- Five a year, for a small road robot: the shelf for its circuit boards and nose camera.
- Datum: driven axle for x (forward), centre line for y, supports' top for z.
- Supports: six M3 threads at (-113, ±49.5), (-173, ±49.5) and (-251, ±49).
- Boards, all 8 mm above the supports: one with holes 68 x 84 mm apart about (-144, 0), one 56 x 84 mm about (-217, 0), and two small modules with holes 30 mm apart across, about (-269, ±34).
- Camera: looks backward at z = 19, its board's back at x = -291; two holes 28 mm apart across, and a cable from behind.
- Side walls at y = ±65; cables run down between.
- A foam pad over the battery pushes up from below.
- Damp air and road jolts.

All boards lie at one height and only the camera stands upright, so one sheet with one bend does it: 2 mm 5052-H32, which bends without cracking at a 2 mm inner radius. It is laser-cut.

The flat is 108 mm wide and leaves 11 mm on each side for cables. Boards sit on bought standoffs pressed into 4.2 mm holes, 12 in the flat, so no loose nuts are needed under a shelf that is hard to reach. The laser cuts those holes too, to 4.2 +0.08/-0 mm: the standoffs clinch themselves into the sheet, so they need no reaming and no jig. A 54 x 60 mm window is cut on the centre line.

The camera's tongue is 40 mm wide and rises to z = 29, with its outer face at x = -287. That leaves 4 mm behind the camera's board. It has two more standoff holes and a 10 mm hole for the cable's grommet.

The model, in FreeCAD:

```python
"""Tray."""

import FreeCAD as App
import Part
from FreeCAD import Vector
import math

SIDES = (1, -1)
NOSE_CAMERA_Z = 76
M3_CLEAR = 3.4
PRESS_HOLE = 4.2
BATTERY_X = -143
TRAY_Z, TRAY_T, TRAY_Y, TRAY_X, TRAY_BEND = 57, 2, 54, (-104, -287), 2
TRAY_WINDOW = (-229, 0, 54, 60)
TONGUE_Y = 20
TONGUE_Z = 86
CAMERA_PITCH = 28
CAMERA_CABLE_HOLE = 10
CRADLE_POSTS = [(BATTERY_X + x, s * 49.5) for x in (-30, 30) for s in SIDES]
TRAY_POSTS = [(-251, s * 49) for s in SIDES]
MOTION_AT, MOTION_SIZE, POWER_AT, POWER_SIZE, BOARD_MARGIN = (-144, 0), (76, 92), (-217, 0), (64, 92), 4
MODULE_AT, MODULE_PITCH = [(-269, 34), (-269, -34)], 30          # satellite receiver, radio


def grid(centre, dx, dy):
    return [(centre[0] + i * dx / 2, centre[1] + j * dy / 2) for i in SIDES for j in SIDES]


def board_holes(size, centre=(0, 0)):
    return grid(centre, size[0] - 2 * BOARD_MARGIN, size[1] - 2 * BOARD_MARGIN)


MODULE_SCREWS = [(x, y + k * MODULE_PITCH / 2) for x, y in MODULE_AT for k in SIDES]
BOARD_SCREWS = board_holes(MOTION_SIZE, MOTION_AT) + board_holes(POWER_SIZE, POWER_AT)

TRAY_BEND_X = TRAY_X[1] + TRAY_T + TRAY_BEND    # where the camera's tongue starts to turn up


def tongue(bend_x, way, top, camera_z):
    """A camera's tongue, bent up from a sheet that lies on z = 0, with the holes for its standoffs and its cable."""
    outer = TRAY_T + TRAY_BEND
    face, back = bend_x + way * outer, bend_x + way * TRAY_BEND

    def point(x, z):
        return Vector(x, -TONGUE_Y, z)

    def bend(radius):
        middle = radius * math.sqrt(0.5)
        return Part.Arc(point(bend_x, outer - radius),
                        point(bend_x + way * middle, outer - middle),
                        point(bend_x + way * radius, outer)).toShape()

    side = Part.Wire([
        bend(outer),
        Part.makeLine(point(face, outer), point(face, top)),
        Part.makeLine(point(face, top), point(back, top)),
        Part.makeLine(point(back, top), point(back, outer)),
        bend(TRAY_BEND),
        Part.makeLine(point(bend_x, TRAY_T), point(bend_x, 0)),
    ])
    tab = Part.Face(side).extrude(Vector(0, 2 * TONGUE_Y, 0))
    holes = [(s * CAMERA_PITCH / 2, PRESS_HOLE) for s in SIDES] + [(0, CAMERA_CABLE_HOLE)]
    for y, d in holes:
        start = Vector(face - 1.5 * TRAY_T, y, camera_z)
        tab = tab.cut(Part.makeCylinder(d / 2, 3 * TRAY_T, start, Vector(1, 0, 0)))
    return tab


def drilled(sheet, thickness, holes):
    drills = [Part.makeCylinder(d / 2, thickness + 2, Vector(x, y, -1)) for (x, y), d in holes]
    return sheet.cut(drills)


def rounded_plate(centre, length, width, thickness, radius):
    plate = Part.makeBox(length, width, thickness,
                         Vector(centre[0] - length / 2, centre[1] - width / 2, 0))
    corners = [e for e in plate.Edges if abs(e.Vertexes[0].Z - e.Vertexes[1].Z) > thickness / 2]
    return plate.makeFillet(radius, corners)


TRAY_PRESSED = BOARD_SCREWS + MODULE_SCREWS


def tray_sheet():
    """The tray's flat part."""
    shoulder = TRAY_BEND_X + 4
    sheet = rounded_plate(((TRAY_X[0] + shoulder) / 2, 0), TRAY_X[0] - shoulder, 2 * TRAY_Y, TRAY_T, 4)
    root = Part.makeBox(4, 2 * TONGUE_Y, TRAY_T, Vector(TRAY_BEND_X, -TONGUE_Y, 0))
    window = rounded_plate(TRAY_WINDOW[:2], *TRAY_WINDOW[2:], TRAY_T + 2, 6)
    window.translate(Vector(0, 0, -1))
    return sheet.fuse(root).removeSplitter().cut(window)


holes = [(at, M3_CLEAR) for at in CRADLE_POSTS + TRAY_POSTS] + [(at, PRESS_HOLE) for at in TRAY_PRESSED]
tray = drilled(tray_sheet(), TRAY_T, holes)
tray = tray.fuse(tongue(TRAY_BEND_X, -1, TONGUE_Z - TRAY_Z, NOSE_CAMERA_Z - TRAY_Z))

result = tray.removeSplitter()
Part.show(result)
```
